Small pads line the right-angled grooves of an aluminium slide carriage and run on the anodised 45° ways of its rail, almost dry, from -18 to 82 °C. Measured from the groove's root, its upper face is 5.1 mm wide and its lower one 4.05 mm. The way lies parallel to both faces, 1.53 mm away, with its edge cut back so that contact begins 0.57 mm from the corner. For each pad the upper face has two blind holes, 3 mm across and 3.8 mm deep, 15 mm apart and 2.6 mm from the root. Two pads share each 50 mm groove, their pairs of holes centred 13.5 mm either side of its middle. One pad sees up to 41 N of drag along the groove, and pressure of about 3 MPa at worst. It must stay in place while the carriage is off its rail, and be replaceable without adhesive. Yearly need: 3,200.

Low friction without regular oiling points to filled PTFE, whose filler resists wear and creep. It bonds badly without etching, so the pad holds itself by shape.

It is an angle 22 mm long and 1.5 mm thick, which leaves 0.03 mm of play to the way. Legs of 5 and 4 mm fill the groove's two faces. Two pegs on the back of the longer leg are 3.08 mm across, a 0.08 mm press in their holes, and 3 mm long, so they don't bottom. They take the drag: 41 N over two pegs is about 3 MPa of shear. Once the carriage is on the rail, the way shuts the pad in, so the press may relax.

A 0.3 mm bevel clears the groove's root, and the inner corner has a 0.5 mm radius that the way's cut-back edge doesn't touch. Pads are milled from bar, back and pegs first; both sliding faces then come from one pass, which keeps them square.

The part in OpenSCAD (millimetres):

```openscad
// Bearing pad. An angle along x, with the groove's root at y = z = 0.
//
// The back of its upper leg lies on z = 0, with the pegs below it; in the carriage they point up and outward.

$fn = 96;

LEAD_IN = 0.3;  // chamfer at the pegs' tips
PAD_T = 1.5;
PAD_R = 0.5;
PAD_BEVEL = 0.3;
PAD_L = 22;
PAD_UPPER = 5;  // its two legs
PAD_LOWER = 4;
PEG_D = 3.08;
PEG_L = 3;
PEG_PITCH = 15;
PEG_Y = 2.6;
BOTH = [-1, 1];
eps = 0.01;

// In a pad: the roots of its pegs, z pointing out of their holes.
module peg_places() {
    for (s = BOTH)
        translate([s * PEG_PITCH / 2, PEG_Y, 0])
            children();
}

module section() {
    offset(r = -PAD_R)
        offset(delta = PAD_R)
            polygon([
                [PAD_BEVEL, 0],
                [PAD_UPPER, 0],
                [PAD_UPPER, PAD_T],
                [PAD_T, PAD_T],
                [PAD_T, PAD_LOWER],
                [0, PAD_LOWER],
                [0, PAD_BEVEL]  // clears the vee's root
            ]);
}

module peg() {
    rotate_extrude()
        polygon([
            [0, -PEG_L],
            [PEG_D / 2 - LEAD_IN, -PEG_L],
            [PEG_D / 2, -PEG_L + LEAD_IN],
            [PEG_D / 2, eps],
            [0, eps]
        ]);
}

module pad() {
    union() {
        rotate([90, 0, 90])
            linear_extrude(height = PAD_L, center = true)
                section();
        peg_places()
            peg();
    }
}

pad();
```
